- Holds the forearm-roll motor of a robot behind a web in the elbow housing, and encloses its greased gears.
- Datum: joint axis on the web's rear face; backward is positive, y points away from the motor, x to the right as seen from the front with y up.
- Web: 66 mm bore in line with the reducer, 14.5 thick; M5 threads at (±36, ±25).
- Centre gear: 46 mm hub from −4.5 to 6.5, then teeth 54 across to 16.5.
- Cable tube, 27 mm, through the middle; lip seal 27 × 37 × 7.
- Motor axis at y −48: 60 mm frame, 50 × 3 pilot, four M5 on 70, shaft 30 long with a 46 mm pinion.
- Cable bracket: two M5 in the rear at (−27.2, 8.8) and (−34.2, −3.3).
- Housing walls: 70 mm either side of the axis; the line of shafts leans 30° from upright.
- Tooth force about 120 N. 500 a year.

With 120 N at the teeth strength hardly matters; what matters is that two axes lie 48 mm apart and parallel. I mill the plate from an aluminium block in two set-ups.

A spigot 66 mm across and 12 long enters the web's bore, so the gear room is in line with the reducer. The room is 58 mm across, 2 mm clear of the gear's tips, and ends 2 mm behind the teeth, where the lip seal follows. The pinion's pocket, 49 mm across, comes in from the rear and breaks into it where the gears mesh.

The shaft sets the thickness: a 31 mm pocket and a 5 mm floor make 36 mm. The four M5 heads are sunk 8 mm into the rear.

An O-ring groove in the front face keeps the grease in, and two M8 plugs at the rear let it be filled and vented. The outline narrows toward the motor, with 14 mm corners, to pass the housing's wall.

CAD program (FreeCAD, mm):

```python
"""J4 motor plate. Houses the J4 spur stage and its grease, on a spigot in line with the reducer; the motor sits on liquid gasket.

Origin, x and y are the brief's, but z points forward: what the brief counts as positive, backward, is negative here.
"""

import math
import FreeCAD as App
import Part
from FreeCAD import Vector

UP = Vector(0, 0, 1)
DOWN = -UP
ELBOW_OFFSET = 168
SLIP = 0.04
LEAD_IN = 0.5
PITCH = {5: 0.8}
FINE = 1  # pitch of the grease plugs
TAP_DRILL = {5: 4.2}
CLEARANCE = {5: 5.5}
HEAD = {5: 8.5}  # ISO 4762
DRILL_POINT = 140

# AC servo motor with brake and encoder
SMALL_FLANGE = 7
SMALL_PILOT = (50, 3)  # diameter, height
SMALL_CIRCLE = 70
SMALL_SCREW = (5, 16)  # thread, length
SMALL_SHAFT = (14, 30)  # diameter, length

WAVE25_BACK = 49.5  # from the output face to the back of the case

# Spur stage that leaves the middle of a joint free for the cables
J4_STAGE_MODULE = 1
J4_STAGE_TEETH = (44, 52)  # pinion, centre gear
J4_STAGE_WIDTH = 10
J4_STAGE_SLEEVE = (27, 24)  # outside, bore
J4_STAGE_SEAL = (27, 37, 7)
J4_STAGE_CENTRES = J4_STAGE_MODULE * sum(J4_STAGE_TEETH) / 2

GEAR_RECESS = 3
J4_GEAR_HUB = (46, 11)
CORD = 2.5  # of all O-rings
GROOVE = (3.4, 1.9)  # width, depth
RING_BORE = {"J4 case": 72}
BRIDGE = (84, 16, 3)
J4_OUT = -101
J4_MOTOR_TURN = 30
BRACKET_Z = 173
BRACKET_SCREWS = [(28, -11), (28, -25)]
J4_PLATE = [(-46, 44), (-46, -48), (-33, -80), (33, -80), (46, -48), (46, 44)]
J4_PLATE_Y, J4_PLATE_T, J4_PLATE_SCREWS = -50, 36, (36, 25)
J4_SPIGOT = (66, 12)
J4_GEAR_ROOM = 58


def polar(r, angle):
    return r * math.cos(math.radians(angle)), r * math.sin(math.radians(angle))


def corners(u, v):
    return [(u, v), (-u, v), (-u, -v), (u, -v)]


def turned(profile, at=Vector(0, 0, 0)):
    """A profile of (radius, height) revolved about the z axis through a point."""
    points = [Vector(r, 0, z) for r, z in profile]
    face = Part.Face(Part.makePolygon(points + points[:1]))
    return face.revolve(Vector(0, 0, 0), UP, 360).translated(at)


def tapped(at, d, depth, drill, drill_depth):
    """A tapped hole that goes up from a point, with its drill point."""
    point = drill / 2 / math.tan(math.radians(DRILL_POINT / 2))
    return turned([(0, 0), (d / 2, 0), (d / 2, depth), (drill / 2, depth),
                   (drill / 2, drill_depth), (0, drill_depth + point)], at)


def screw_hole(at, d, reach):
    """The tapped hole for a screw that reaches that far into it."""
    depth = reach + math.ceil(2 * PITCH[d])
    return tapped(at, d, depth, TAP_DRILL[d], depth + math.ceil(2.5 * PITCH[d]))


J4_GEAR_Y = J4_OUT + WAVE25_BACK - GEAR_RECESS
J4_GEAR_L = J4_GEAR_HUB[1] + J4_STAGE_WIDTH
J4_PLATE_MOTOR = Vector(0, -J4_STAGE_CENTRES, -J4_PLATE_T)
J4_MOTOR_Y = J4_PLATE_Y + J4_PLATE_T
J4_PLUGS = [polar(26, -22), polar(26, 90)]  # of the spur stage; strain wave units are greased for life
J4_SEAL_Y = J4_GEAR_Y + J4_GEAR_L + 2
J4_GEAR_DEPTH = J4_SEAL_Y - J4_PLATE_Y + J4_SPIGOT[1]

cuts = []

# gear room, seal seat and passage of the sleeve
room, seal, sleeve = J4_GEAR_ROOM / 2, J4_STAGE_SEAL[1] / 2, J4_STAGE_SLEEVE[0] / 2 + 1
seal_depth = J4_GEAR_DEPTH + J4_STAGE_SEAL[2]
sleeve_depth = J4_SPIGOT[1] + J4_PLATE_T + 0.5
cuts.append(turned([
    (0, 0), (room, 0), (room, -J4_GEAR_DEPTH),
    (seal + LEAD_IN, -J4_GEAR_DEPTH), (seal, -J4_GEAR_DEPTH - LEAD_IN), (seal, -seal_depth),
    (sleeve, -seal_depth), (sleeve, -sleeve_depth), (0, -sleeve_depth),
], UP * J4_SPIGOT[1]))

# motor pilot and pinion room
pilot, pilot_depth = SMALL_PILOT[0] / 2, SMALL_PILOT[1] + 0.5
pinion, pinion_depth = (SMALL_PILOT[0] - 1) / 2, SMALL_SHAFT[1] + 1
cuts.append(turned([
    (0, 0), (pilot + LEAD_IN, 0), (pilot, LEAD_IN), (pilot, pilot_depth),
    (pinion, pilot_depth), (pinion, pinion_depth), (0, pinion_depth),
], J4_PLATE_MOTOR))

# face groove for the O-ring
r, (width, depth) = (RING_BORE["J4 case"] + CORD) / 2, GROOVE
cuts.append(turned([(r - width / 2, 0), (r + width / 2, 0), (r + width / 2, -depth), (r - width / 2, -depth)]))

# motor screws
d, length = SMALL_SCREW
for k in range(4):
    x, y = polar(SMALL_CIRCLE / 2, 45 + k * 90)
    cuts.append(screw_hole(J4_PLATE_MOTOR + Vector(x, y, 0), d, length - SMALL_FLANGE))

# bracket screws, upright on the arm while the plate is turned
for x, y in BRACKET_SCREWS:
    at = App.Rotation(UP, -J4_MOTOR_TURN).multVec(Vector(-x, BRACKET_Z + y - ELBOW_OFFSET, 0))
    cuts.append(screw_hole(at + DOWN * J4_PLATE_T, 5, 12 - BRIDGE[2]))

# plate screws, with sunk heads
for x, y in corners(*J4_PLATE_SCREWS):
    at = Vector(x, y, -J4_PLATE_T)
    head, clear = (HEAD[5] + 1) / 2, CLEARANCE[5] / 2
    cuts.append(turned([(0, 0), (head, 0), (head, 8), (clear, 8), (clear, J4_PLATE_T), (0, J4_PLATE_T)], at))

# thread and drilled passage of the grease plugs
for x, y in J4_PLUGS:
    cuts.append(tapped(Vector(x, y, -J4_PLATE_T), 8, 8 + 2 * FINE, 8 - FINE, J4_MOTOR_Y - J4_SEAL_Y + 1))

points = [Vector(x, y, 0) for x, y in J4_PLATE]
plate = Part.Face(Part.makePolygon(points + points[:1])).extrude(DOWN * J4_PLATE_T)
plate = plate.makeFillet(14, [e for e in plate.Edges if e.BoundBox.ZLength > J4_PLATE_T / 2])

spigot = Part.makeCylinder((J4_SPIGOT[0] - SLIP) / 2, J4_SPIGOT[1])
spigot = spigot.makeChamfer(1, [e for e in spigot.Edges if e.CenterOfMass.z > J4_SPIGOT[1] - 0.01])

result = plate.fuse(spigot).removeSplitter().cut(cuts).removeSplitter()
Part.show(result)
```
